Datum: floor level on the upright axis; the rear is +y.
- Carries a floor-standing robot arm and houses the drive of its upright axis.
- Floor: four M16 on a 340 mm square, two 10 mm dowels at (128, 176) and (-128, -176).
- Reducer, fitted from below: seat 234 mm up, pilot 191, flange 238, eight M8 on 218. Gear case and motor hang under it, to 18 mm above the floor and 144 mm from the axis.
- Turret: turns with its underside 265.5 mm up; stop parts fill a 189 mm circle just below. A V-ring with a 202 mm seat rubs on that underside.
- Rear: connector plate 224 × 160, centred 124 mm up, 182 mm behind the axis.
- Front: hose entry, 48 bore, four M5 on 74, 173 mm up, 176 mm out.
- Grease pipe, 10 mm, leaves 188 mm up, at 202.5° from +x.
- Tilting moment at a stop: 4.6 kN m.
- Overspray, wiping; 400 a year.

The whole drive goes in from below, so the base is a bell with a 334 mm mouth, which passes the 238 mm reducer and the gear case. Weight here loads no motor. That makes cast iron, sand-cast round a core and then milled, the cheap choice at 400 a year.

The foot is 400 mm square and stands on four corner pads 7 mm deep. Tilting along a diagonal puts 4.6 / 0.48 = 9.6 kN on one anchor, little for M16. Four M12 threads take lifting eyes.

The drum is 352 mm across at its foot, with 9 mm walls and an 11 mm roof. Round the reducer the roof thickens to a 30 mm ring, so the M8 threads get 16 mm and still end below the V-ring's 5 mm groove. The mouth above is bored to 190 mm for the stop teeth. A box at the rear gives the connector plate a flat face with a 188 × 128 window. The bottom is recessed 9 mm for a cover with sixteen M4.

The model, in CadQuery:

```python
"""Base."""

import math
import cadquery as cq

DRAFT = 1.2               # degrees; the flanks of all castings lean by it
SLOPE = math.tan(math.radians(DRAFT))
STOCK = 2.5               # cast on where a bore or seat is machined
LEAD_IN = 0.5
PITCH = {4: 0.7, 5: 0.8, 8: 1.25}
TAP_DRILL = {4: 3.3, 5: 4.2, 8: 6.8}


class FOOT:
    side = 400
    corner = 14
    under = 7
    top = 30
    pad = 105
    anchors = 340
    hole = 18
    seat = 50
    seat_z = 28
    dowel = 10
    dowel_at = (128, 176)
    eye = 12
    eyes = (352, 256)


class DRUM:
    r = 176
    top = 264
    wall = 9
    roof = 11
    edge = 15
    blend = 8
    seat = 234
    ring = 122
    groove = (202, 218)
    groove_deep = 5
    pilot_deep = 14.5
    mouth = 190
    ledge = 150
    ledge_high = 10


class PANEL:
    wide = 232
    y = 182
    top = 220
    edge = 12
    foot = 36
    window = (188, 128)
    z = 124
    corner = 16
    screws = (208, 144)


class FLOOR_COVER:
    seat = 366
    z = 9
    pcd = 350
    screws = 16
    opening = 334


class FITTING:
    d = 98
    pcd = 74
    bore = 48
    base_y = -176
    base_z = 173


class TURRET:
    flare = 113


class MARK:               # zero marks
    slot = 5
    slot_long = 16
    slot_deep = 1.5


class REDUCER:
    pilot = 191
    case = (218, 8, 8)


class PIPE:
    hole = 10.2


GREASE_PIPE = (202.5, -46)
CASE_START = 22.5
CASE_THREAD = 16          # the depth of the case screws' threads


def polar(r, angle):
    return r * math.cos(math.radians(angle)), r * math.sin(math.radians(angle))


def ring(pcd, count, start=0):
    return [polar(pcd / 2, start + 360 * k / count) for k in range(count)]


def grid(x, y):
    return [(a * x / 2, b * y / 2) for a, b in ((1, 1), (-1, 1), (-1, -1), (1, -1))]


def level(z):
    return cq.Workplane("XY", origin=(0, 0, z))


def below(z):
    """The plane at z, facing down, with x as it was."""
    return cq.Plane(origin=(0, 0, z), xDir=(1, 0, 0), normal=(0, 0, -1))


def rounded(x, y, r):
    return cq.Sketch().rect(x, y).vertices().fillet(r)


def rim(r):
    """Picks the circular edges of radius r."""
    return lambda edge: abs(edge.radius() - r) < 0.01


def turn(points, plane=cq.Plane.XY()):
    """Revolves a half section of (radius, height) about the plane's normal."""
    half = cq.Plane(origin=plane.origin, xDir=plane.xDir, normal=plane.yDir * -1)
    return cq.Workplane(half).polyline(points).close().revolve(360, (0, 0, 0), (0, 1, 0))


def point_of(d):
    return d / 2 / math.tan(math.radians(59))


def tapped(plane, points, m, deep):
    core, end = TAP_DRILL[m], deep + 3 * PITCH[m]
    tool = turn([(0, 0), (m / 2, 0), (m / 2, -deep), (core / 2, -deep), (core / 2, -end), (0, -end - point_of(core))]).val()
    return cq.Workplane(plane).pushPoints(points).eachpoint(lambda loc: tool.moved(loc), True)


CASE_SCREWS = ring(REDUCER.case[0], REDUCER.case[1], CASE_START)
FITTING_SCREWS = ring(FITTING.pcd, 4, 45)
PANEL_SCREWS = grid(*PANEL.screws) + [(a * PANEL.screws[0] / 2, b * PANEL.screws[1] / 2) for a, b in ((1, 0), (0, 1), (-1, 0), (0, -1))]
FLOOR_SCREWS = ring(FLOOR_COVER.pcd, FLOOR_COVER.screws, 180 / FLOOR_COVER.screws)
FOOT_DOWELS = [(side * FOOT.dowel_at[0], side * FOOT.dowel_at[1]) for side in (1, -1)]
BASE_FITTING = cq.Plane(origin=(0, FITTING.base_y, FITTING.base_z), xDir=(1, 0, 0), normal=(0, -1, 0))
BASE_PANEL = cq.Plane(origin=(0, PANEL.y, PANEL.z), xDir=(-1, 0, 0), normal=(0, 1, 0))
DRUM_TOP_R = DRUM.r - (DRUM.top - FOOT.top) * SLOPE


def base_skin():
    plate = level(FOOT.under).placeSketch(rounded(FOOT.side, FOOT.side, FOOT.corner)).extrude(FOOT.top - FOOT.under, taper=DRAFT)
    pads = (
        level(-FOOT.under)
        .pushPoints(grid(FOOT.side - FOOT.pad, FOOT.side - FOOT.pad))
        .placeSketch(rounded(FOOT.pad, FOOT.pad, FOOT.corner))
        .extrude(FOOT.under, taper=DRAFT)
        .mirror("XY")
    )
    skirt = DRUM.r + 2 * DRUM.blend
    drum = (
        turn([(0, FOOT.top - 2), (skirt, FOOT.top - 2), (skirt, FOOT.top), (DRUM.r, FOOT.top), (DRUM_TOP_R, DRUM.top), (0, DRUM.top)])
        .edges("%CIRCLE").filter(rim(DRUM_TOP_R)).fillet(DRUM.edge)
        .edges("%CIRCLE").filter(rim(DRUM.r)).fillet(DRUM.blend)
    )
    # the connector panel's box
    box = (
        cq.Workplane("XY", origin=(0, PANEL.y / 2 + 3, FOOT.top))
        .placeSketch(rounded(PANEL.wide + 12, PANEL.y + 6, PANEL.edge + 5))
        .extrude(PANEL.top - FOOT.top, taper=DRAFT)
        .edges(">Z").fillet(PANEL.edge)
    )
    boss = turn([(0, -20), (FITTING.d / 2 + 7, -20), (FITTING.d / 2 + 0.5, -3), (FITTING.d / 2 + 0.5, 0), (0, 0)], BASE_FITTING)
    return plate.union(pads).union(drum).union(box).union(boss)


def base_room():
    bore, ceiling, ring_z, ledge = REDUCER.pilot / 2 - STOCK, DRUM.top - DRUM.roof, DRUM.seat - STOCK, DRUM.top - DRUM.ledge_high
    room = (
        turn([(0, 0), (FLOOR_COVER.opening / 2, 0), (DRUM.r - DRUM.wall, FOOT.top), (DRUM_TOP_R - DRUM.wall, ceiling), (DRUM.ring + 3, ceiling),
              (DRUM.ring, ring_z), (bore, ring_z), (bore, ledge), (DRUM.ledge / 2, ledge), (DRUM.ledge / 2, DRUM.top), (0, DRUM.top)])
        .edges("%CIRCLE").filter(rim(DRUM_TOP_R - DRUM.wall)).fillet(10)
        .edges("%CIRCLE").filter(rim(DRUM.ring + 3)).fillet(6)
    )
    window = cq.Workplane(BASE_PANEL).workplane(offset=8).placeSketch(rounded(*PANEL.window, PANEL.corner)).extrude(-80)
    boss = turn([(0, -22), (FITTING.d / 2 - 2, -22), (FITTING.d / 2 + 6, -10), (0, -10)], BASE_FITTING)
    return room.union(window).cut(boss)


base = base_skin().cut(base_room())

# the stop's teeth turn in this mouth
base = base.cut(level(DRUM.seat).circle(DRUM.mouth / 2).extrude(DRUM.top - DRUM.seat))

# Zero mark
mark_x = -(TURRET.flare + 3 + MARK.slot_long / 2)
base = base.cut(level(DRUM.top).center(mark_x, 0).slot2D(MARK.slot_long, MARK.slot).extrude(-MARK.slot_deep))

# Grease pipe
angle, pipe_z = GREASE_PIPE
pipe_plane = cq.Plane(origin=(*polar(DRUM.r, angle), DRUM.seat + pipe_z), xDir=(0, 0, 1), normal=(*polar(1, angle), 0))
base = base.cut(cq.Workplane(pipe_plane).circle(PIPE.hole / 2).extrude(-2 * DRUM.wall))

# Reducer seat, and the groove of the V-ring
pilot_r = REDUCER.pilot / 2
base = (
    base
    .cut(turn([(0, 1), (pilot_r + LEAD_IN, 1), (pilot_r + LEAD_IN, 0), (pilot_r, -LEAD_IN), (pilot_r, -DRUM.pilot_deep), (0, -DRUM.pilot_deep)], below(DRUM.seat)))
    .cut(level(DRUM.seat - 5).circle(DRUM.ring + 2).extrude(5))
    .cut(tapped(below(DRUM.seat), CASE_SCREWS, REDUCER.case[2], CASE_THREAD))
    .cut(level(DRUM.top).circle(DRUM.groove[1] / 2).circle(DRUM.groove[0] / 2).extrude(-DRUM.groove_deep))
)

# Foot: four anchors M16; two dowels and the threads for four lifting eyes
base = (
    base
    .cut(level(0).pushPoints(grid(FOOT.anchors, FOOT.anchors)).circle(FOOT.hole / 2).extrude(FOOT.top))
    .cut(level(FOOT.seat_z).pushPoints(grid(FOOT.anchors, FOOT.anchors)).circle(FOOT.seat / 2).extrude(FOOT.top - FOOT.seat_z))
    .cut(level(0).pushPoints(FOOT_DOWELS).circle(FOOT.dowel / 2).extrude(FOOT.top))
    .cut(level(0).pushPoints(grid(*FOOT.eyes)).circle(FOOT.eye / 2).extrude(FOOT.top))
    .cut(level(0).circle(FLOOR_COVER.seat / 2).extrude(FLOOR_COVER.z))
    .cut(tapped(below(FLOOR_COVER.z), FLOOR_SCREWS, 4, 9))
)

# Connector panel and hose fitting
base = (
    base
    .cut(cq.Workplane(BASE_PANEL).center(0, PANEL.foot - PANEL.z + PANEL.top / 2).rect(2 * PANEL.wide, PANEL.top).extrude(12))
    .cut(tapped(BASE_PANEL, PANEL_SCREWS, 5, 10))
    .cut(cq.Workplane(BASE_FITTING).circle(FITTING.bore / 2).extrude(-30))
    .cut(tapped(BASE_FITTING, FITTING_SCREWS, 5, 12))
)

result = base
```
